This is the white front trim of a service robot's base, below the deck. Heights are from the floor.

- The deck's rim ends at 174. Its outside is 414 wide, with corners of 88 radius, and the trim must lie flush with it.
- The panels behind follow the same plan, 3 further in. The trim is fixed to the middle one, which is 250 wide.
- In that panel a laser scanner looks out of a slot 180 wide and 10 high, centred at 87. Its beam, at mid-height, must pass freely; it fans out from a point on the middle line, 35 behind the front face.
- Wheel housings bulge from the corners: 97 in radius, about a sideways axis 88 high and 112 behind the front face.
- It carries no load, but meets shoes and boxes.

50 a year; no budget for a mould.

The trim curves in one direction only, so it can start as a flat sheet. I cut 3 mm ABS on a router, with the notch and swept ends in the blank, and bend it hot over a form round the two corners. A laser would melt the edges and give off hydrogen cyanide. ABS takes knocks and paint.

The 3 mm thickness fills the step between panel and rim, so the faces are flush. The top edge stops 0.2 mm under the rim, and the bottom edge is at 58 mm.

The notch in the lower edge is about 202 mm wide at the beam's height, wider than the slot, because the beam fans out: rays that just pass the slot's ends are 197 mm apart at the trim's face, and clear the notch by 2 mm on each side. A notch of 180 mm, no wider than the slot, would cut off 1.7 degrees of the view on each side. Toward the sides the edge climbs from 58 to 172 mm, above the wheel housings: 40 degrees round the corner it is at 131 mm, where the housing reaches 126 at the trim's back.

Its back is bonded to the middle panel, so no screw shows.

CAD program (CadQuery, mm):

```python
"""Apron. A sheet bent round the two front corners, up to the deck's rim. The floor is z = 0, and the front face is y = -325."""

import math
import cadquery as cq

def polar(r, angle):
    return r * math.cos(math.radians(angle)), r * math.sin(math.radians(angle))


BASE_L = 650
DECK_W = 414
DECK_R = 88
DECK_RIM = 174
DECK_T = 3
APRON_NOTCH = [(70, 100), (97, 94), (117, 58)]  # x, z; passes the scanner's fan, 197 wide at z = 87
APRON_EDGE = [(13, 58), (26, 94), (40, 131), (55, 157), (69, 172)]  # angle round the corner, z


def base_plan(inset):
    return cq.Sketch().rect(DECK_W - 2 * inset, BASE_L - 2 * inset).vertices().fillet(DECK_R - inset).reset()


x, y, low = DECK_W / 2 - DECK_R, DECK_R - BASE_L / 2, APRON_EDGE[0][1]

def radial(angle, z):
    (u0, v0), (u1, v1) = (polar(r, angle - 90) for r in (DECK_R - 8, DECK_R + 5))
    points = [(x + u0, y + v0, 40), (x + u1, y + v1, 40), (x + u1, y + v1, z), (x + u0, y + v0, z)]
    return cq.Wire.makePolygon([cq.Vector(*p) for p in points], close=True)

sweep = cq.Workplane(obj=cq.Solid.makeLoft([radial(*row) for row in APRON_EDGE]))
end = (
    cq.Workplane("XY")
    .polyline([(x, y), *((x + u, y + v) for u, v in (polar(200, APRON_EDGE[-1][0] - 90.5), polar(200, 10)))])
    .close()
    .extrude(300)
)
inside = cq.Workplane("XY").placeSketch(base_plan(DECK_T)).extrude(300)
behind = cq.Workplane("XY", origin=(0, y, 0)).box(600, 400 - y, 300, centered=(True, False, False))
notch = (
    cq.Workplane("XZ", origin=(0, -300, 0))
    .polyline([*APRON_NOTCH[::-1], *((-u, z) for u, z in APRON_NOTCH), (-APRON_NOTCH[-1][0], 40), (APRON_NOTCH[-1][0], 40)])
    .close()
    .extrude(40)
)

apron = (
    cq.Workplane("XY", origin=(0, 0, low))
    .placeSketch(base_plan(0))
    .extrude(DECK_RIM - 0.2 - low)
    .cut(inside)
    .cut(behind)
    .cut(notch)
)
for cut in (sweep, end):
    apron = apron.cut(cut).cut(cut.mirror("YZ"))

result = apron
```
